Body of a sealed carrier for 300 mm glass panels. Origin: axis of the load port's coupling, level with the underside of the base plate's rails, 3 below this body's feet; x runs rearward.

- Door: 365 x 307 mm, corners 19, sides tapering 2 degrees inward; face at x -166, middle at z 165.5; gasket land 24.5 behind the face. It may arrive 2 mm off. Its inner face lies 14.5 behind the outer one; a load port pushes it 0.3 past flush, onto four stops.
- Latch tips: 20 wide, at y ±129, 7.5 past the door's top and bottom, bearing forward 6 behind the face.
- Shelf combs, from the front: 5.1 mm holes at y ±164 and ±147.5, z 77.5 and 257.5, the upper ones 1 longer in z.
- Hoist: SEMI E47.1 flange, 142 square, top at z 337; 180 N, 10 inside one edge.
- Handle seats: y ±170; x/z -82/274 (down), -20/47, 38/68 (up).
- Gas cartridges, 22.6 across, from below at (166, ±85) and (-110, ±138); gas tubes, 12 across, above the rear pair, each steadied at z 298 by a cap on a peg of the back wall.
- Base plate: top at z 8, the roofs of its coupling grooves up to z 19; twelve 4.2 x 19 tapping screws from below, at x/±y -76/147, 33/148, 91/122, -72/20, 128/32, 160/60.

Washed in deionised water, dried at 70 °C. 3,000 a year; slides are possible, collapsing cores are not.

The core can leave only through the door opening, so everything inside runs along that way: plain walls with 0.5 degree of draft, and dowels for the combs. PC ESD, injection moulded, drains charge, stands drying at 70 °C and shrinks little, which matters round a 365 mm opening.

Walls are 4 mm. The opening gets its stiffness from two flanges with cross ribs between them, 27.5 mm deep, instead of from a thick section. The mouth is chamfered and the recess leaves 1 mm round the door; four pads, below and at the sides, reduce that to 0.4 at the end of its way.

The upper latch pockets open to the rear, outside the gasket land, and the lower ones downward, so they drain. The frame's top channel and the two upper handle bosses open upward: without drains, the channel's seven troughs would keep water about 8 mm deep, some 40 ml in all, and the bosses 3 ml each. So nine 4 mm holes are drilled after moulding. Each trough has one through the rear flange at its floor, slanting down 30 degrees to the rear: the drill comes from in front, over the front flange, because the hoist flange's neck stands behind the middle trough. Each of these bosses has one through its outer side, just above its floor. Notches from above could be moulded, but would cut through the rear flange's edge.

The hoist flange stands on a 95 mm square neck with 3 mm ribs. The load hangs 13.5 mm outside the neck: 180 x 13.5 / (95 x 3.2² / 6) = 15 MPa in the deck.

The part in build123d (millimetres):

```python
"""Shell."""

from functools import cache
from math import radians, tan
from build123d import *

DEPTH = 353.5
HEIGHT = 337
DRAFT, FINE_DRAFT = 1.2, 0.5  # the fine one for fits and along the shell's core
SLOPE = tan(radians(FINE_DRAFT))
UP = (Align.CENTER, Align.CENTER, Align.MIN)
SIDES = (1, -1)
DATUM_Z = -1  # the plane at the feet of a port's pins: the rails stay clear of it
SLOTS = 13
PITCH = 20
FIRST_SLOT = DATUM_Z + 44
SLOT_Z = [FIRST_SLOT + k * PITCH for k in range(SLOTS)]
DOWEL_R, DOWEL_Y, DOWEL_Z = 2.5, (164, 147.5), [SLOT_Z[k] + 14.5 for k in (1, 10)]  # y: on the seat, and on the back wall
FACE_X, DOOR_Z, DOOR_W, DOOR_H, DOOR_R = -166, DATUM_Z + 166.5, 365, 307, 19
FRONT = Plane((FACE_X, 0, DOOR_Z), x_dir=(0, 1, 0), z_dir=(1, 0, 0))
KEY_Y = 129
LEAD_IN = 1.5
WALL, RIB = 4, 3
FRAME_W, FRAME_H, FRAME_R, FRAME_D, CHANNEL_DEEP, DOOR_GAP, DOOR_TAPER = 386, 330, 27, 27.5, 12, 1, 2
SEAT_D, OVERTRAVEL = 24.5, 0.3  # a port pushes the door so far past flush, onto its stops, and the latches then run free
PAD_GAP, DOOR_PADS = 0.4, [(s * 100, -DOOR_H / 2, -90) for s in SIDES] + [(s * DOOR_W / 2, 0, 90 - 90 * s) for s in SIDES]
SEAT_X, FRAME_X, REAR_X = FACE_X + SEAT_D, FACE_X + FRAME_D, FACE_X + DEPTH
SIDE_Y, FLOOR_Z, ROOF_Z, ROOF_R, FLOOR_R = 162.5, 23, 312, 10, 6  # at the seat; the draft draws them in toward the back
CORNER_X, BACK_X, BACK_R, LUG_X, DOME_R = 157, 175.5, 3.5, 186, 36
BACK = [(CORNER_X, 143), (BACK_X, 122), (BACK_X, 104), (LUG_X, 97), (LUG_X, 73), (BACK_X, 70)]
ROOF_RIBS, SIDE_RIBS, GUSSET_Z = (39, 100, 157.5), (50.5, 125), 147
LOW_RIB_Y, PIP_Y = 28, -148  # in the frame's top channel
TROUGH_Y, DRILL, DRILL_SLANT = [0, *[s * y for y in (70, 108, 152.5) for s in SIDES]], 4, 30  # drain holes, one for each trough of that channel
FOOT_Z = 3
POCKET_W, CATCH_X = 22, FACE_X + 6  # pockets for the latch tips, and the face that they bear on
REED_Z, REED_PITCH, REED_W, REED_H, BAND_PITCH, BAND_ANGLE = (32, 294), 5, 2, 0.7, 4.5, 26
BAND = [(-116, 294), (-23, 104), (-42, 68), (-53, 32), (86, 32), (-25, 258), (-13, 294)]
FLOOR_RIBS, FLOOR_RIB_Z = [x for x in range(-63, 84, 16) if x not in (-15, 33)], 13  # two give way to the posts
FLOOR_RIB_ARCH = [(-150, 0), (150, 0), (130, 20), (-130, 20)]  # room for the plate's grooves
FLANGE, FLANGE_CORNER, FLANGE_Z, DECK_Z, FLANGE_RIM, NOTCH = 142, 12, 329.5, 332.5, 2.5, 5
NOTCHES = [(-1, 0, 30), (-1, 0, 0), (-1, 0, -50), (1, 0, 0), (1, 0, 50), (0, 1, 0), (0, -1, 0), (0, -1, -30)]  # edge, and place along it
NECK, CONE_R, CONE_DEEP, DRAIN_X, DRAIN = 95, 26, 17, 27, (21, 7)
HUMP, HUMPS = (7, 1.5, 4), [(-56, 0), (32, 57), (32, -57)]
BOSS_Y = 170
BOSS_R = 7
BORE_R = 5.2
TOP_BOSS, TOP_BOSS_H, BRACE_X = (-82, 274), 29.5, 11  # bosses: x, and the height at which the handle meets them
FRONT_POST, REAR_POST, POST_Z = (-20, 47), (38, 68), 13
PLATE_Z = 8
PLATE_SCREWS = [(x, s * y) for x, y in ((-76, 147), (33, 148), (91, 122), (-72, 20), (128, 32), (160, 60)) for s in SIDES]
SKIN = 2.5
ROOM_D = 12
INNER_D = ROOM_D + SKIN
REACH = 7.5
INLETS, OUTLETS = [(166, 85), (166, -85)], [(-110, 138), (-110, -138)]
SOCKET_R = 11.5
SOCKET_Z = (9, FLOOR_Z)
VALVE_R = 8
TUBE_D = 12
CAP_Z = 298
PLATE_SCREW = (4.2, 19)
PLATE_BOSS_R = PLATE_SCREW[0] + 0.1  # at its end
PILOT = 0.43  # pilot radius over screw diameter


def drafted(sketch, plane, depth, angle=DRAFT, mode=Mode.ADD):
    """Raises a sketch from the plane, narrowing by the draft."""
    prisms = [Solid.extrude(face, (0, 0, depth)) for face in sketch.faces()]
    add([plane * prism.draft(prism.faces().sort_by(Axis.Z)[1:-1], Plane.XY, angle) for prism in prisms], mode=mode)


def block(plane, width, height, depth, radius=0, angle=DRAFT, at=((0, 0),), mode=Mode.ADD):
    """Drafted rectangular pads, ribs or pockets."""
    with BuildSketch() as base:
        with Locations(*at):
            RectangleRounded(width, height, radius) if radius else Rectangle(width, height)
    drafted(base.sketch, plane, depth, angle, mode)


def peg(plane, radius, depth, at=((0, 0),), mode=Mode.ADD, angle=DRAFT):
    """Drafted round bosses or holes."""
    add([plane * Pos(*place) * Solid.make_cone(radius, radius - depth * tan(radians(angle)), depth) for place in at], mode=mode)


def above(z):
    return Plane.XY.offset(z)


def below(z):
    """Looks down, so that y runs the other way."""
    return Plane((0, 0, z), x_dir=(1, 0, 0), z_dir=(0, 0, -1))


def outline(points, radius=0):
    """A closed outline, its corners rounded if a radius is given."""
    with BuildSketch() as shape:
        with BuildLine():
            FilletPolyline(*points, radius=radius, close=True) if radius else Polyline(*points, close=True)
        make_face()
    return shape.sketch


def both_halves(points):
    return points + [(x, -y) for x, y in reversed(points) if y]


def side_y(x):
    return SIDE_Y - (x - SEAT_X) * SLOPE


def roof_z(x):
    return ROOF_Z - (x - SEAT_X) * SLOPE


def floor_z(x):
    return FLOOR_Z + (x - SEAT_X) * SLOPE


def boss_outline(x, root, r=BOSS_R):
    """A pair of round bosses, each with a web to its wall."""
    with BuildSketch() as shape:
        with BuildLine():
            Polyline((x - r, BOSS_Y), (x - r - 0.3, root), (x + r + 0.3, root), (x + r, BOSS_Y))
            ThreePointArc((x + r, BOSS_Y), (x, BOSS_Y + r), (x - r, BOSS_Y))
        make_face()
        mirror(about=Plane.XZ)
    return shape.sketch


@cache
def tub(inset):
    """The box behind the frame, so far inside its outer skin."""
    with BuildPart() as box:
        for x in (SEAT_X, REAR_X + 1):
            y, low, high = side_y(x) - inset, floor_z(x) + inset, roof_z(x) - inset
            with BuildSketch(Plane.YZ.offset(x)) as section:  # the roof falls to both sides, for the slides under the flange
                Polygon((-y, low), (y, low), (y, high), (0, high + y * SLOPE), (-y, high), align=None)
                fillet(section.vertices().group_by(Axis.Y)[1], ROOF_R - inset)
                fillet(section.vertices().group_by(Axis.Y)[0], FLOOR_R - inset)
        loft(ruled=True)
        with BuildSketch() as plan:
            add(outline(both_halves([(FACE_X, FRAME_W / 2), (CORNER_X, FRAME_W / 2), *BACK])))
            if inset:
                offset(amount=-inset)
            else:
                fillet(plan.vertices(), BACK_R + 1.5)
        extrude(amount=HEIGHT, dir=(0, 0, 1), mode=Mode.INTERSECT)
        if not inset:
            fillet(box.edges(Select.NEW), BACK_R)
        peg(FRONT.offset(BACK_X - inset - FACE_X), DOME_R - 0.4 * inset, REAR_X - BACK_X, angle=45)  # a dome for the sprue
    return box.part


def frame():
    """Two flanges with cross ribs between them, round the door's recess."""
    middle, channel = (FACE_X + RIB + SEAT_X) / 2, SEAT_D - RIB
    with BuildPart() as ring:
        with BuildSketch(FRONT):
            RectangleRounded(FRAME_W, FRAME_H, FRAME_R)
        extrude(amount=FRAME_D)
        with BuildSketch(above(FOOT_Z)):  # the rear flange ends in square feet
            add(outline([(SEAT_X - 1, FRAME_W / 2), (FRAME_X - 0.1, FRAME_W / 2), (FRAME_X + 0.4, ROOF_RIBS[-1]), (SEAT_X - 1, ROOF_RIBS[-1])]))
            mirror(about=Plane.XZ)
        extrude(amount=FRAME_R)
        with BuildSketch(above(FOOT_Z)):  # and their soles
            with Locations((FACE_X + FRAME_D / 2, 0)):
                RectangleRounded(FRAME_D - RIB, FRAME_W - 1, 10)
        extrude(amount=RIB + 0.8)
        for depth, inset in ((FRAME_D, 0), (FRAME_D + 0.7, 32)):  # draft on the back
            with BuildSketch(FRONT.offset(depth)):
                RectangleRounded(FRAME_W - 2 * inset, FRAME_H - 2 * inset, FRAME_R)
        loft(ruled=True)
        with Locations((FACE_X + RIB, 0, FOOT_Z)):
            Box(FRAME_D, FRAME_W, FOOT_Z, align=(Align.MIN, Align.CENTER, Align.MAX), mode=Mode.SUBTRACT)
        across = sorted(s * y for y in ROOF_RIBS for s in SIDES)
        for a, b in zip(across, across[1:]):
            for plane in (below(DOOR_Z + FRAME_H / 2), above(DOOR_Z - FRAME_H / 2)):
                block(plane, channel, b - a - RIB, CHANNEL_DEEP, at=[(middle, (a + b) / 2)], mode=Mode.SUBTRACT)
        upward = [FOOT_Z + RIB / 2, *sorted(DOOR_Z + s * z for z in SIDE_RIBS for s in SIDES), HEIGHT]
        for a, b in zip(upward, upward[1:]):
            for s in SIDES:
                side = Plane((middle, s * FRAME_W / 2, (a + b) / 2), x_dir=(1, 0, 0), z_dir=(0, -s, 0))
                block(side, channel, b - a - RIB, (FRAME_W - RIB) / 2 - ROOF_RIBS[-1], mode=Mode.SUBTRACT)
        grown = DOOR_GAP + RIB
        block(FRONT, DOOR_W + 2 * grown, DOOR_H + 2 * grown, FRAME_D, DOOR_R + grown, DOOR_TAPER)
        block(above(DOOR_Z + DOOR_H / 2), channel + 2, POCKET_W + 5, REACH + 3, at=[(middle, s * KEY_Y) for s in SIDES])  # roofs of the latch pockets
        lintel = above(DOOR_Z + DOOR_H / 2 + RIB)
        block(lintel, channel - 8, 2, RIB, at=[(middle, LOW_RIB_Y)])
        peg(lintel, 2.5, 2 * RIB, [(middle, PIP_Y)], angle=10)
        with BuildSketch(above(GUSSET_Z)):
            for s in SIDES:
                add(outline([(FACE_X + 2, s * DOOR_W / 2), (FACE_X + 2, s * (FRAME_W / 2 - 0.5)), (middle + 3, s * DOOR_W / 2)]))
        extrude(amount=2)
    return ring.part


def flange_outline(inset):
    with BuildSketch() as edge:
        Rectangle(FLANGE - 2 * inset, FLANGE - 2 * inset)
        chamfer(edge.vertices(), FLANGE_CORNER - 0.6 * inset)
        with Locations(*[(u * FLANGE / 2 or along, v * FLANGE / 2 or along) for u, v, along in NOTCHES]):
            RegularPolygon(NOTCH + 1.4 * inset, 4, mode=Mode.SUBTRACT)
    return edge.sketch


def drains():
    """Windows that let wash water out of the flange's well."""
    with BuildPart() as windows:
        for s in SIDES:
            side = Plane((0, s * NECK / 2, roof_z(0)), x_dir=(1, 0, 0), z_dir=(0, -s, 0))
            block(side, DRAIN[0], 2 * DRAIN[1], RIB + 0.5, at=[(-DRAIN_X, 0), (DRAIN_X, 0)])
    return windows.part


def drain_holes():
    """Drilled after moulding, for wash water. Those of the troughs slant down to the rear, so that the drill passes over the front flange."""
    x, z = TOP_BOSS
    with BuildPart() as holes:
        with Locations(*[Location((SEAT_X, y, DOOR_Z + DOOR_H / 2 + RIB + DRILL / 2), (0, 90 + DRILL_SLANT, 0)) for y in TROUGH_Y]):
            Cylinder(DRILL / 2, 12)
        with Locations(*[Location((x, s * (BOSS_Y + BOSS_R), z + RIB + DRILL / 2 + 0.2), (90, 0, 0)) for s in SIDES]):  # upper handle bosses, just above their floors
            Cylinder(DRILL / 2, 8)
    return holes.part


def robot_flange():
    with BuildPart() as flange:
        drafted(flange_outline(0), above(FLANGE_Z - 1), HEIGHT - FLANGE_Z + 1)
        with BuildSketch(Plane.YZ):
            add(outline([(-FLANGE, FLANGE_Z + FLANGE / 2 * SLOPE), (0, FLANGE_Z - FLANGE / 2 * SLOPE), (FLANGE, FLANGE_Z + FLANGE / 2 * SLOPE), (0, ROOF_Z)]))
        extrude(amount=FLANGE, both=True, mode=Mode.SUBTRACT)
        drafted(flange_outline(FLANGE_RIM), above(DECK_Z), HEIGHT - DECK_Z, -DRAFT, Mode.SUBTRACT)
        with Locations(*[(x, y, DECK_Z) for x, y in HUMPS]):
            Cone(*HUMP, align=UP)
        root = roof_z(0) - 2
        with BuildSketch(above(root)):
            add(outline([(s * (NECK / 2 + (NECK / 2 - abs(y)) * SLOPE), s * y) for s in SIDES for y in (-NECK / 2, 0, NECK / 2)]))
        extrude(amount=DECK_Z - root)
        block(below(DECK_Z), NECK - 2 * RIB, NECK - 2 * RIB, DECK_Z - root, mode=Mode.SUBTRACT)
        for angle in (0, 90):
            block(above(root).rotated((0, 0, angle)), NECK - RIB, RIB, DECK_Z - root)
        with BuildPart():  # the diagonal ribs fall toward the corners
            for angle in (45, 135):
                block(above(root).rotated((0, 0, angle)), (NECK - RIB) * 1.4, RIB, DECK_Z - root)
            with Locations(above(root)):
                Cone(NECK, CONE_R + RIB, DECK_Z - root, align=UP, mode=Mode.INTERSECT)
        with Locations(below(DECK_Z)):  # the hoist's centring cone
            Cone(CONE_R, CONE_R - CONE_DEEP, CONE_DEEP, align=UP, mode=Mode.SUBTRACT)
        peg(below(DECK_Z), CONE_R - CONE_DEEP - 1, DECK_Z - root, mode=Mode.SUBTRACT)
        add(drains(), mode=Mode.SUBTRACT)
    return flange.part


def reeding():
    """Fine ribs of the right-hand wall: level, and slanting in the band behind the handle."""
    (low, high), end = REED_Z, CORNER_X - BACK_R - 0.5
    with BuildSketch() as level:
        with Locations(((SEAT_X + 1 + end) / 2, (low + high) / 2)):
            with GridLocations(0, REED_PITCH, 1, (high - low) // REED_PITCH + 1):
                Rectangle(end - SEAT_X - 1, REED_W)
        add(outline(BAND), mode=Mode.SUBTRACT)
    with BuildSketch() as band:
        add(outline(BAND))
        offset(amount=-1.2, kind=Kind.INTERSECTION)
        with Locations(Location(BAND[1], BAND_ANGLE)):
            with GridLocations(BAND_PITCH, 0, 40, 1):
                Rectangle(REED_W, 2 * high, mode=Mode.INTERSECT)
    wall = Plane((0, 1 - side_y(0), 0), x_dir=(1, SLOPE, 0), z_dir=(SLOPE, -1, 0))
    return [wall * Solid.extrude(face, (0, 0, 1 + REED_H)) for face in level.faces() + band.faces() if face.area > 10]


def upper_pockets():
    lintel = DOOR_Z + DOOR_H / 2 + DOOR_GAP
    behind = Plane((FRAME_X + 1, 0, lintel + REACH / 2 - 1), x_dir=(0, 1, 0), z_dir=(-1, 0, 0))
    with BuildPart() as pockets:  # they open to the back, outside the gasket; the catch's edge is broken to the slope of the ramp on the latch's tip
        block(behind, POCKET_W + 1, REACH + 2.4, FRAME_X + 1 - CATCH_X, at=[(s * KEY_Y, 0) for s in SIDES])
        for s in SIDES:
            with BuildSketch(Plane.XZ.offset(s * KEY_Y)):
                add(outline([(CATCH_X + x, lintel + z) for x, z in ((-0.6, -0.7), (0.4, -0.7), (0.4, 0.8))]))
            extrude(amount=POCKET_W / 2 - 0.1, both=True)
    return pockets.part


def lower_pockets():
    with BuildPart() as pockets:  # they drain downward
        block(above(FOOT_Z), 6.4, POCKET_W, 10, at=[(CATCH_X + 3, s * KEY_Y) for s in SIDES])
    return pockets.part


@cache
def make_shell():
    boss_x, top = TOP_BOSS[0], TOP_BOSS[1] + TOP_BOSS_H
    bosses = [(TOP_BOSS, below(top)), (FRONT_POST, above(POST_Z)), (REAR_POST, above(POST_Z))]
    with BuildPart() as braces:  # of the right-hand upper boss
        for s in SIDES:
            with BuildSketch(Plane.YZ.offset(boss_x + s * BRACE_X)):
                add(outline([(WALL - SIDE_Y, REED_Z[1]), (WALL - SIDE_Y, top + 4), (2 - BOSS_Y, top), (2 - BOSS_Y, REED_Z[1] + 0.3)]))
            extrude(amount=1, both=True)
        block(Plane.XZ.offset(SIDE_Y - 2), boss_x - BOSS_R - FRAME_X + 2, RIB, 8, at=[((boss_x - BOSS_R + FRAME_X) / 2, REED_Z[1])])
    with BuildPart() as pad:  # centres the door over the last of its way
        with BuildSketch(Plane.XZ):
            add(outline([(gap - d * tan(radians(DOOR_TAPER)), d) for gap, d in ((PAD_GAP, SEAT_D + 1), (PAD_GAP, 15), (2 * DOOR_GAP, 6), (2 * DOOR_GAP, SEAT_D + 1))]))
        extrude(amount=6, both=True)
    with BuildPart() as shell:
        add([tub(0), frame(), robot_flange(), braces.part, braces.part.mirror(Plane.XZ)])
        for (x, z), mouth in bosses:
            extrude(mouth * boss_outline(x, side_y(x) - WALL / 2), abs(z - mouth.origin.Z), dir=mouth.z_dir)
        for x in FLOOR_RIBS:
            with BuildPart() as rib:
                block(below(floor_z(x) + FLOOR_R), RIB, 2 * side_y(x) - 1, floor_z(x) + FLOOR_R - FLOOR_RIB_Z, at=[(x, 0)])
                chamfer(rib.edges().group_by(Axis.Z)[0].filter_by(Axis.X), 6)
                with BuildSketch(Plane.YZ.offset(x)):
                    add(outline(FLOOR_RIB_ARCH))
                extrude(amount=RIB, both=True, mode=Mode.SUBTRACT)
        floor = FLOOR_Z + WALL
        peg(above(PLATE_Z), PLATE_BOSS_R, floor - PLATE_Z, PLATE_SCREWS, angle=-DRAFT)
        peg(below(floor), SOCKET_R + RIB, floor - SOCKET_Z[0], INLETS + OUTLETS)
        add(tub(WALL), mode=Mode.SUBTRACT)
        block(FRONT, DOOR_W + 2 * DOOR_GAP, DOOR_H + 2 * DOOR_GAP, SEAT_D, DOOR_R + DOOR_GAP, DOOR_TAPER, mode=Mode.SUBTRACT)
        block(FRONT, *door_outline(-DOOR_GAP - LEAD_IN), 2 * LEAD_IN, DOOR_R + DOOR_GAP + LEAD_IN, 45, mode=Mode.SUBTRACT)
        add([FRONT * Location((x, y), angle) * pad.part for x, y, angle in DOOR_PADS])
        with BuildPart(mode=Mode.SUBTRACT):
            for x, y in INLETS + OUTLETS:  # sockets, each with a raised seat for its cartridge
                peg(above(SOCKET_Z[0]), SOCKET_R, floor_z(x) + 0.3 - SOCKET_Z[0], [(x, y)])
            peg(below(floor), VALVE_R + 1.5, floor - SOCKET_Z[1], INLETS + OUTLETS, Mode.SUBTRACT)
            peg(above(FLOOR_Z - 1), VALVE_R - 1, 2 * WALL + 1, OUTLETS)
            peg(above(FLOOR_Z - 1), VALVE_R - 1, 2, INLETS)
            peg(above(FLOOR_Z), TUBE_D / 2 + 0.16, 2 * WALL, INLETS, angle=FINE_DRAFT)
            for x, y in PLATE_SCREWS:
                peg(above(PLATE_Z), PILOT * PLATE_SCREW[0], floor_z(x) + 1.2 - PLATE_Z, [(x, y)], angle=FINE_DRAFT)
            add([upper_pockets(), lower_pockets()])
        for x, y, heights, radius, length in (  # dowels for the combs, the front ones also the door's stops; pegs for the caps of the gas tubes
                (SEAT_X, DOWEL_Y[0], DOWEL_Z, DOWEL_R, SEAT_D - INNER_D - OVERTRAVEL), (CORNER_X - WALL, DOWEL_Y[1], DOWEL_Z, DOWEL_R, 4), (LUG_X - WALL, INLETS[0][1], [CAP_Z], 2, 7)):
            with BuildPart() as dowels:
                peg(Plane((x, 0, 0), x_dir=(0, -1, 0), z_dir=(-1, 0, 0)), radius, length, [(s * y, z) for s in SIDES for z in heights], angle=FINE_DRAFT)
                chamfer(dowels.edges().group_by(Axis.X)[0], 0.5)
        reeds = reeding()
        add(reeds + [reed.mirror(Plane.XZ) for reed in reeds])
        for (x, z), mouth in bosses:  # hollow as far as the screws' heads
            length = abs(z - mouth.origin.Z) - RIB
            drafted(boss_outline(x, side_y(x) + 0.2, BORE_R), mouth, length, mode=Mode.SUBTRACT)
            peg(mouth.offset(length), 2, RIB, [(x, s * BOSS_Y) for s in SIDES], Mode.SUBTRACT)
        add(drain_holes(), mode=Mode.SUBTRACT)
    return shell.part


def door_outline(inset):
    return DOOR_W - 2 * inset, DOOR_H - 2 * inset


result = make_shell()
```
